We need the long side member of a bench robot's frame. It stands on the desk and carries everything else; 2,000 a year.

Datum: one end, on the centreline.
- Top and both sides are 48 mm wide mounting faces for an existing kit. On each, 14 mm holes start at 24 mm and repeat every 48 mm. Round each are eight 3.2 mm holes on a 16 mm radius, the first at 22.5°, and eight radial slots from 11 to 16 mm at every 45°.
- Midway between them: an 8 mm hole, with 3.2 mm holes 8 and 16 mm either side.
- 4 mm from each end: cross slots spanning 8 to 16 mm off the centreline. All slots are 3.2 mm wide and measured to the centres of their round ends.
- Cross members meet one side at 24 and 264 mm, each by four M3 screws on a 20 mm square.
- A motor stands on top on two M3 screws 24 mm apart: on one member about 144 mm, on the centreline; on the other about 108 mm, 16 mm inward of it. It twists them with 6.4 N m about a crosswise axis, and its wheel may be pushed up or down with 128 N, up to 74 mm outward of them.

Screws and nuts go in by hand from below. Dry classroom.

Three faces need the same holes and hands must get inside, so the section is a channel, open downwards. The kit's pitch fixes it at 48 × 48 mm. The last cross member at 264 mm needs half a pitch beyond it, which makes the length 288 mm, six pitches.

It is extruded in 6061-T6, sawn, perforated on three faces and anodised. Folded sheet would need large bend radii, which eat into the flat mounting faces. The profile has 1.5 mm outside and 0.4 mm inside corners, so parts sit flat almost to the edge.

The wall is 3 mm. The motor's 6.4 N m over 24 mm pulls one screw or the other with up to 267 N. A push of 128 N on the outer roller row also tips the motor's clamp over its 16 mm foot. Where the motor stands 16 mm inward, the foot ends level with the member's side, so its last 1.5 mm hang over the rounded corner and it tips 6.5 mm from the screws: 128 N × 80.5 mm / 6.5 mm = 1.6 kN on the two screws together. Along the centreline the pull is less, but the kit's holes leave only 4.8 mm of metal in the 24 mm round each screw, so both spots are to be load-tested.

The pattern is symmetrical end to end, so one piece serves both sides of the frame.

The part in CadQuery (millimetres):

```python
"""Side channel."""

import math
import cadquery as cq

PITCH = 48
HALF = PITCH / 2
WALL = 3
BEND_OUT, BEND_IN = 1.5, 0.4
SIDE_LENGTH = 6 * PITCH
BIG_HOLE, MID_HOLE, SMALL_HOLE = 14, 8, 3.2
RAY_FROM, RAY_TO = 11, 16
RAY_ANGLES = [45 * k for k in range(8)]
DOT_ANGLES = [22.5 + 45 * k for k in range(8)]
ROW_NEAR, ROW_FAR = 8, 16
END_SLOT = 4


def polar(radius, angle):
    return radius * math.cos(math.radians(angle)), radius * math.sin(math.radians(angle))


def rosette(plane, x, rays=RAY_ANGLES, dots=DOT_ANGLES):
    """The system's hole pattern: a bearing hole, radial slots and screw holes."""
    plane = plane.pushPoints([(x, 0)]).circle(BIG_HOLE / 2)
    for angle in rays:
        dx, dy = polar((RAY_FROM + RAY_TO) / 2, angle)
        plane = plane.pushPoints([(x + dx, dy)]).slot2D(RAY_TO - RAY_FROM + SMALL_HOLE, SMALL_HOLE, angle)
    points = [polar(RAY_TO, angle) for angle in dots]
    return plane.pushPoints([(x + dx, dy) for dx, dy in points]).circle(SMALL_HOLE / 2)


def channel_holes(plane, length):
    """One face of a channel: rosettes, the rows between them, and cross slots at the ends."""
    for x in range(0, length, PITCH):
        plane = rosette(plane, HALF + x)
    rows = range(PITCH, length, PITCH)
    return (
        plane.pushPoints([(x, 0) for x in rows])
        .circle(MID_HOLE / 2)
        .pushPoints([(x, side * y) for x in rows for side in (-1, 1) for y in (ROW_NEAR, ROW_FAR)])
        .circle(SMALL_HOLE / 2)
        .pushPoints([(x, side * (ROW_NEAR + ROW_FAR) / 2) for x in (END_SLOT, length - END_SLOT) for side in (-1, 1)])
        .slot2D(ROW_FAR - ROW_NEAR + SMALL_HOLE, SMALL_HOLE, 90)
    )


length = SIDE_LENGTH

section = (
    cq.Workplane("YZ")
    .moveTo(-HALF, 0)
    .lineTo(WALL - HALF, 0)
    .lineTo(WALL - HALF, PITCH - WALL - BEND_IN)
    .tangentArcPoint((BEND_IN, BEND_IN))
    .lineTo(HALF - WALL - BEND_IN, PITCH - WALL)
    .tangentArcPoint((BEND_IN, -BEND_IN))
    .lineTo(HALF - WALL, 0)
    .lineTo(HALF, 0)
    .lineTo(HALF, PITCH - BEND_OUT)
    .tangentArcPoint((-BEND_OUT, BEND_OUT))
    .lineTo(BEND_OUT - HALF, PITCH)
    .tangentArcPoint((-BEND_OUT, -BEND_OUT))
    .close()
)

top_holes = channel_holes(cq.Workplane("XY", origin=(0, 0, PITCH)), length).extrude(-WALL)
side_holes = channel_holes(cq.Workplane("XZ", origin=(0, -HALF, HALF)), length).extrude(-PITCH)

result = section.extrude(length).cut(top_holes).cut(side_holes)
```
